- Holds a grill lid about 10° ajar; otherwise lies out of the way.
- Datum: a pivot on the left wall's inner face. The wall is 5 mm thick.
- Pivot: M8 screw, with a 4 mm thick nut against the wall inside.
- Parked: lies in a 13 mm wide, round-bottomed notch in the wall's rim, 88 mm forward, its bottom 20 mm up.
- Raised: leans on an M8 rest screw 7.4 mm behind and 18.6 mm above the pivot, reaching 15 mm into the box.
- The lid's edge bears 8 to 12 mm outside the wall's inner face; the lid's outside is up to 14 mm out.
- Load: 105 N from the lid, 320 N with a push on its handle.
- Worked from outside by a bought knob with an M8 thread.
- 10,000 a year; hot (firebox and lid reach 250 °C), greasy, outdoors.

The stop must reach from a pivot inside the wall, over the rim, to a hand outside. A single bent rod does this: 8 mm cold-drawn stainless 304, with an eye at one end and 10 mm of M8 thread at the other.

- The eye has an 8.5 mm bore and runs 0.3 mm clear of the nut.
- The arm ends 88 mm forward and 24 mm up, so it lies on the notch's bottom.
- There it turns outward to 37 mm beyond the wall's inner face, then runs 28 mm forward, its last 10 mm inside the knob. A 19 mm knob clears the lid by 13 mm.

Swung up 92°, the arm leans 22° past vertical on the rest screw, and the lid presses it there. The lid's force acts about 26 mm off the arm: 320 N x 26 mm / 50 mm³ = 165 MPa, below the 205 MPa of soft 304 when cold. At 250 °C soft 304 yields at about 120 MPa, so a push on the hot lid's handle can bend a soft arm. The rod is therefore cold-drawn 304 with a yield strength of at least 350 MPa cold. Even if heat takes as large a share of that as it does of soft 304's, 350 MPa x 120 / 205 = 205 MPa is left at 250 °C, above the 165 MPa. The eye and bends are formed cold, as red heat would soften the rod again. To be tested hot. Bends have a 10 mm centre-line radius.

CAD program (CadQuery, mm):

```python
"""Lid stop. The origin is the pivot on the wall's inner face; x points back, y up the wall and z into the box, so "down" below is outward."""

from math import acos, atan2, cos, degrees, radians, sin, sqrt
import cadquery as cq


def polar(radius, angle):
    return cq.Vector(radius * cos(radians(angle)), radius * sin(radians(angle)), 0)


STOP_TIP = cq.Vector(-88, 24, 0)
STOP_D = 8  # cold-drawn 304, yield strength at least 350 MPa, bent cold
STOP_BEND_R = 10
STOP_OUT = 37
STOP_TAIL = 28
STOP_BOLT = 8
STOP_NUT_T = 4
STOP_PLAY = 0.3
STOP_EYE_R, STOP_OFF = (STOP_BOLT + 0.5 + STOP_D) / 2, STOP_NUT_T + STOP_PLAY + STOP_D / 2
STOP_TANGENT = degrees(atan2(STOP_TIP.y, STOP_TIP.x) + acos(STOP_EYE_R / STOP_TIP.Length))


def bend(corner, along, away):
    """Quarter bend at a square corner, from direction along to direction away."""
    middle = corner + (away - along) * (STOP_BEND_R * (1 - 1 / sqrt(2)))
    return cq.Edge.makeThreePointArc(corner - along * STOP_BEND_R, middle, corner + away * STOP_BEND_R)


def lid_stop_path():
    lift = cq.Vector(0, 0, STOP_OFF)
    eye = cq.Edge.makeThreePointArc(
        polar(STOP_EYE_R, STOP_TANGENT + 270) + lift,
        polar(STOP_EYE_R, STOP_TANGENT + 135) + lift,
        polar(STOP_EYE_R, STOP_TANGENT) + lift,
    )
    start = polar(STOP_EYE_R, STOP_TANGENT) + lift
    top = STOP_TIP + lift
    bottom = STOP_TIP - cq.Vector(0, 0, STOP_OUT)
    end = STOP_TIP - cq.Vector(STOP_TAIL, 0, STOP_OUT)
    down = cq.Vector(0, 0, -1)
    upper = bend(top, (top - start).normalized(), down)
    lower = bend(bottom, down, cq.Vector(-1, 0, 0))
    return cq.Wire.assembleEdges([
        eye,
        cq.Edge.makeLine(start, upper.endPoint() if upper.startPoint() == start else upper.startPoint()),
        upper,
        cq.Edge.makeLine(upper.endPoint(), lower.startPoint()),
        lower,
        cq.Edge.makeLine(lower.endPoint(), end),
    ])


path = lid_stop_path()
d = STOP_D

eye_end = STOP_TANGENT + 270
bar = (
    cq.Workplane(cq.Plane(
        origin=polar(STOP_EYE_R, eye_end) + cq.Vector(0, 0, STOP_OFF),
        xDir=cq.Vector(0, 0, 1),
        normal=polar(1, eye_end - 90),
    ))
    .circle(d / 2)
    .sweep(cq.Workplane(obj=path))
)

result = bar
```
